Small motors drive a drone's rotors through a right-angle gear pair. This is the gear on the motor shaft.

Measure from the motor's front face along its shaft, and outward from its axis; mm.
- Shaft: 1.0 across, 5 long, with a knurl 1.1 over its crests. A bulkhead fills the first 1.1.
- Mating face gear: 17 teeth, module 0.4, 20°, on an axis at 7.0. Its teeth lie from 3.1 to 3.75, with tips 1.72 and web 2.87 from the motor axis. Its hub starts at 5.4. It is moulded in nylon (PA6).
- Reduction 1.7 to 1.
- Torque 1.7 mN m at peak; up to 45,000 rpm; driven one way only.
- Grease cannot be relied on.
- Yearly need: 240,000.

A reduction of 1.7 from 17 teeth asks for 10. So few teeth are weak at the root, so I shift the profile outward by 0.3 of a module. The tip radius becomes 2.52 mm, which leaves 0.35 mm to the mating web; the root at 1.47 mm leaves 0.25 mm under the other gear's tips.

Peak torque at the 2 mm pitch radius is only 0.85 N on the teeth. Moulded acetal carries that and runs without grease. The flanks are thinned by 0.04 mm for backlash.

The gear is 3.4 mm long, more than the mesh needs, for grip on the shaft. The bore is 0.98 mm, so it centres on the plain shaft while the knurl's crests bite and carry the torque. A chamfer starts it straight. At the motor end a flange 0.8 mm thick takes the moulding gate, so no tooth has a gate mark.

The model, in build123d:

```python
"""Pinion. Its origin lies on the shaft's axis at the flange's outer face, 1.4 from the motor's front face, and z points away from the motor.
The bore centres on the shaft, and the knurl's crests, 1.1 across, carry the torque. The flange takes the gate."""

import math
from build123d import *

MOTOR_SHAFT = 1
MODULE = 0.4
PINION_TEETH = 10
PRESSURE_ANGLE = 20
SHIFT = 0.3
PINION_PITCH_R = MODULE * PINION_TEETH / 2
PINION_BASE_R = PINION_PITCH_R * math.cos(math.radians(PRESSURE_ANGLE))
PINION_TIP_R = PINION_PITCH_R + (1 + SHIFT) * MODULE
PINION_LONG = 3.4
PINION_FLANGE = 0.8
PINION_PRESS = 0.02
PINION_THINNED = 0.04
ROOT_CLEAR = 0.25
CROWN_TIP = PINION_TIP_R - 2 * MODULE
PINION_ROOT_R = CROWN_TIP - ROOT_CLEAR
UP = (Align.CENTER, Align.CENTER, Align.MIN)


def tooth_angle(r):
    """Half the angle that a pinion's involute tooth takes up at radius r, before it is thinned."""
    involute = lambda radius: math.sqrt(max((radius / PINION_BASE_R) ** 2 - 1, 0)) - math.acos(min(PINION_BASE_R / radius, 1))
    return (math.pi / 2 + 2 * SHIFT * math.tan(math.radians(PRESSURE_ANGLE))) / PINION_TEETH + involute(PINION_PITCH_R) - involute(r)


base, tip = PINION_BASE_R, PINION_TIP_R
half = lambda r: tooth_angle(r) - PINION_THINNED / (2 * PINION_PITCH_R)
flank = lambda r, side: (r * math.cos(half(r)), side * r * math.sin(half(r)))
with BuildSketch() as tooth:
    with BuildLine():
        for side in (-1, 1):
            ThreePointArc(flank(base, side), flank((2 * base + tip) / 3, side), flank(tip, side))
        Polyline(flank(base, -1), (0, 0), flank(base, 1))
        Line(flank(tip, -1), flank(tip, 1))
    make_face()
with BuildPart() as pinion:
    with BuildSketch():
        Circle(PINION_ROOT_R)
        with PolarLocations(0, PINION_TEETH, 180):
            add(tooth.sketch)
    extrude(amount=PINION_LONG)
    Cylinder(tip + 0.05, PINION_FLANGE, align=UP)
    Hole((MOTOR_SHAFT - PINION_PRESS) / 2)
    chamfer(pinion.faces().sort_by(Axis.Z)[0].inner_wires()[0].edges(), 0.25)

result = pinion.part
```
